This part closes the canopy of a serving robot from below, over the top tray, and carries the hood. 3,000 a year.

Datum: underside of the frame's cross beam, at the centre; y points back, z up.

- Threads M4, facing down: (±160, 0, 0), (0, −80, 10), (0, 205, 10).
- Beam and cables leave through both sides, within y ±50.
- Hood: meets this part at z 6; outline 426 wide, y −235 to 252. Bosses for 3.5 mm thread-forming screws face down at (±112, −160, 38), (±150, −55, 76), (±150, 185, 96).
- Pillars: flat faces at x ±213.
- Camera, 84 × 24 mm and 22 mm deep, the middle of its front at (0, −215, −6), looking forward and 40° down.
- Headlight lenses, about 71 × 22 mm, at (±156, −217, 11), turned 27° outward, cross the joint.
- Nothing but the camera below z −25.
- Load: 150 N down on the hood at (−85, 150).
- No screws may show from above.

All screws must come from below, and the hood's bosses stand up to 100 mm above the underside. So the pan is a shallow tray with deep screw wells, moulded in PC-ABS with 3 mm walls.

Six tall wells rise to the hood's bosses and four short ones to the frame's threads. Each floor bears on its neighbour, so screws clamp solid material. The wells widen downward by 1° a side for release, and all but the two under the beam have roots of R1.5. If one well took the whole 150 N, its ring of about 80 mm² would see under 2 MPa. The floor works harder, since the load leaves by the frame's screws. If pan and hood act as one stiff body, the rear screw takes about 110 N. Reckoned as a plate supported at the rear wall, 47 mm away, the 3 mm floor round that screw's head then sees about 26 MPa, half of what PC-ABS yields at.

The underside lies at z −4. Coves of R35 lead it down to z −18 at the pillars.

Notches 112 mm wide let beam and cables out. Their sides slope 4°, so that the mould's halves can shut there without a slide. An 85 × 35 mm opening takes the camera, and the front corners are cut for the lenses. Eight low ribs, 1.7 mm at the root, stiffen the floor.

The model, in build123d:

```python
"""Canopy pan. The origin is on the floor between the drive wheels: the brief's datum lies at z = 1058 here."""

import math
from functools import cache
from build123d import *

SIDES = (1, -1)  # left, right
WALL = 3  # large mouldings
DRAFT = 1.5
SHUT_OFF = 4  # draft where the halves of a mould shut on each other
ROOT = WALL / 2
CLEAR = {2.2: 2.4, 3: 3.4, 3.5: 3.9, 4: 4.5, 5: 5.5, 6: 6.6}  # clearance hole for each screw
PILLAR_X = 213
UPRIGHT_TOP = 1058
CANOPY_FRONT, CANOPY_REAR = (213, 235, 100, 900, 0), (213, 252, 90, None, 0)
CANOPY_LOW = 1054
CANOPY_SPLIT = 1064
CANOPY_TOP = 1173
COVE_X, COVE_R, COVE_H, COVE_L = PILLAR_X - 1, 35, 14, 156  # the blend from the canopy's underside into each pillar
HOOD_SCREWS = [(s * x, y, z) for s in SIDES for x, y, z in [(112, -160, 1096), (150, -55, 1134), (150, 185, 1154)]]
PAN_SCREWS = [(160, 0), (-160, 0), (0, 205), (0, -80)]
HEADLIGHT_AT, HEADLIGHT_TURN = (156, -217, 1069), 27
HEADLIGHT = [(-37, -5), (-32, -9), (29, -8), (34, -5), (33, 13), (20, 5)]
BEAM_T = 10
SPINE_Z = UPRIGHT_TOP + BEAM_T
BEAM_NOTCH = 112
NOTCH_LOW = UPRIGHT_TOP - 0.5
DEPTH_CAMERA = (84, 24, 22)
TOP_CAMERA = (-215, 1052, -40)
CUT, KEEP = Mode.SUBTRACT, Mode.INTERSECT


def tan(degrees):
    return math.tan(math.radians(degrees))


def polar(r, degrees, centre=(0, 0)):
    return centre[0] + r * math.cos(math.radians(degrees)), centre[1] + r * math.sin(math.radians(degrees))


def level(z):
    return Plane.XY.offset(z)


def peg(start, end, d, draft=0.0):
    """A round boss or hole, d across at its start, that widens by draft toward its end."""
    way = Vector(end) - Vector(start)
    plane = Plane(start, z_dir=way)
    return Solid.make_cone(d / 2, d / 2 + way.length * tan(draft), way.length, plane) if draft else Solid.make_cylinder(d / 2, way.length, plane)


def outline(plane, points, r=0.0):
    """A sketch of a polygon with rounded corners."""
    with BuildSketch(plane) as sketch:
        with BuildLine():
            Polyline(*points, close=True)
        make_face()
        if r:
            fillet(sketch.vertices(), r)
    return sketch.sketch


def pad(plane, w, h, r, at=(0, 0)):
    """A sketch of a rounded rectangle."""
    with BuildSketch(plane) as sketch:
        with Locations(at):
            RectangleRounded(w, h, r)
    return sketch.sketch


def tub(plane, w, h, r, depth, draft=DRAFT, at=(0, 0)):
    """A rounded block that narrows by its draft away from the plane."""
    lean = abs(depth) * tan(draft)
    with BuildPart() as part:
        loft([pad(plane, w, h, r, at), pad(plane.offset(depth), w - 2 * lean, h - 2 * lean, r - lean, at)], ruled=True)
    return part.part


def edges_at(part, z):
    """The edges that lie level at a height."""
    return part.edges().filter_by(lambda e: all(abs((e @ t).Z - z) < 0.01 for t in (0, 0.5, 1)))


def rib(start, end, root, tip, thick=1.7, draft=1):
    """A drafted rib between two points of the plan, from the height of its root to that of its tip."""
    way = Vector(*end) - Vector(*start)
    across = way.normalized().cross(Vector(0, 0, 1))
    thin = thick / 2 - abs(tip - root) * tan(draft)
    corners = [Vector(*start, z) + across * w for w, z in [(-thick / 2, root), (thick / 2, root), (thin, tip), (-thin, tip)]]
    return Solid.extrude(Face(Wire.make_polygon(corners)), way)


def corner_of(plan):
    """The centre of a plan's corner, and the angle that half of its bow takes."""
    half_w, half_l, corner, bow, draft = plan
    a = math.radians(draft)
    if not bow:
        return (half_w - corner / math.cos(a) - (half_l - corner) * tan(draft), half_l - corner), 0
    spread = math.degrees(math.asin((half_w * math.cos(a) - corner + (bow - half_l) * math.sin(a)) / (bow - corner))) - draft
    return polar(bow - corner, 90 - spread, (0, half_l - bow)), spread


def plan_face(z, inset, rear=None, fore=None):
    """A sketch at height z of the rear half of one plan and the front half of another, drawn in by inset."""
    with BuildSketch(level(z)) as sketch:
        for plan, way in ((rear, 1), (fore, -1)):
            if plan:
                half_w, half_l, corner, bow, draft = plan
                centre, spread = corner_of(plan)
                arc = [polar(corner - inset, a, centre) for a in (draft, 45, 90 - spread)]
                waist = half_w - inset / math.cos(math.radians(draft))
                ends = [(s * arc[2][0], way * arc[2][1]) for s in SIDES]
                with BuildLine():
                    for s in SIDES:
                        Line((s * waist, 0), (s * arc[0][0], way * arc[0][1]))
                        ThreePointArc(*[(s * x, way * y) for x, y in arc])
                    ThreePointArc(ends[0], (0, way * (half_l - inset)), ends[1]) if bow else Line(*ends)
                    Line((waist, 0), (-waist, 0))
                make_face()
    return sketch.sketch


HEADLIGHT_PLACES = [Pos(s * HEADLIGHT_AT[0], *HEADLIGHT_AT[1:]) * Rot(0, 0, s * HEADLIGHT_TURN) * Rot(90, 0, 0) for s in SIDES]


def canopy_walls(d, z0, z1, way):
    """The canopy's plan between two heights, with draft away from the split: way is 1 for the hood, -1 for the pan."""
    with BuildPart() as walls:
        loft([plan_face(z, d + way * (z - CANOPY_SPLIT) * tan(DRAFT), CANOPY_REAR, CANOPY_FRONT) for z in (z0, z1)], ruled=True)
    return walls.part


@cache
def pan_body(d):
    foot = CANOPY_LOW - COVE_H + d
    with BuildPart() as body:
        add(canopy_walls(d, CANOPY_LOW + d, CANOPY_SPLIT, -1))
        fillet(body.edges().group_by(Axis.Z)[0], 8 - d)
        with BuildPart():  # coves
            add(tub(level(CANOPY_SPLIT), 2 * CANOPY_REAR[0], COVE_L - 2 * d, 1, foot - CANOPY_SPLIT, 1))
            add(canopy_walls(d, foot, CANOPY_SPLIT, -1), mode=KEEP)
            extrude(pad(Plane.XZ, 2 * (COVE_X + d), 4 * COVE_R + 2 * d, COVE_R + d, (0, CANOPY_LOW - 2 * COVE_R)), amount=COVE_L, both=True, mode=CUT)
    return body.part


def pan_wells(d):
    """Screw wells that rise to the hood's bosses and the frame's threads."""
    tops = HOOD_SCREWS + [(x, y, SPINE_Z if y else UPRIGHT_TOP) for x, y in PAN_SCREWS]
    return [peg((x, y, z - WALL + d), (x, y, CANOPY_LOW + d / 2), 9 + 1.5 * d, 1) for x, y, z in tops]


def headlight_zone(gap, s=1):
    """A headlight's outline, drawn through the canopy's wall, in the headlight's own frame."""
    with BuildPart() as zone:
        with BuildSketch(level(-20)):
            add(outline(Plane.XY, [(s * u, v) for u, v in HEADLIGHT[::s]], 1))
            if gap:
                offset(amount=gap)
        extrude(amount=30, dir=(0, 0, 1))
    return zone.part


def headlight_cuts():
    return [place * headlight_zone(0.15, s) for place, s in zip(HEADLIGHT_PLACES, SIDES)]


def beam_notches(end):
    """The notches for the cross beam and the cables, which narrow from the canopy's split to their end."""
    start = CANOPY_SPLIT + math.copysign(1, CANOPY_SPLIT - end)
    return [tub(level(start), 4 * WALL, BEAM_NOTCH, 2.5, end - start, SHUT_OFF, (s * COVE_X, 0)) for s in SIDES]


@cache
def make_canopy_pan():
    with BuildPart() as pan:
        add(pan_body(0))
        add(pan_body(WALL), mode=CUT)
        add(pan_wells(WALL))
        fillet(edges_at(pan, CANOPY_LOW + WALL).filter_by(lambda e: e.is_closed and abs(e.arc_center.Y) > 1), ROOT)  # roots of all wells but the two under the beam
        fillet(edges_at(pan, CANOPY_LOW - COVE_H + WALL).filter_by(lambda e: e.length > COVE_L / 3), ROOT)  # inside the coves
        add(pan_wells(0), mode=CUT)
        add([rib((x, y0), (x, y1), CANOPY_LOW + 2, CANOPY_SPLIT - 1) for x in (-175, -80, 80, 175) for y0, y1 in ((-150, -34), (34, 200))])
        add(beam_notches(NOTCH_LOW) + headlight_cuts(), mode=CUT)
        for d, spots in [(CLEAR[3.5], [(x, y) for x, y, _ in HOOD_SCREWS]), (CLEAR[4], PAN_SCREWS)]:
            add([peg((x, y, CANOPY_LOW), (x, y, CANOPY_TOP), d) for x, y in spots], mode=CUT)
        extrude(pad(level(CANOPY_LOW - 1), DEPTH_CAMERA[0] + 1, 35, 4, (0, TOP_CAMERA[0] + 8)), amount=6, mode=CUT)
    return pan.part


result = make_canopy_pan()
```
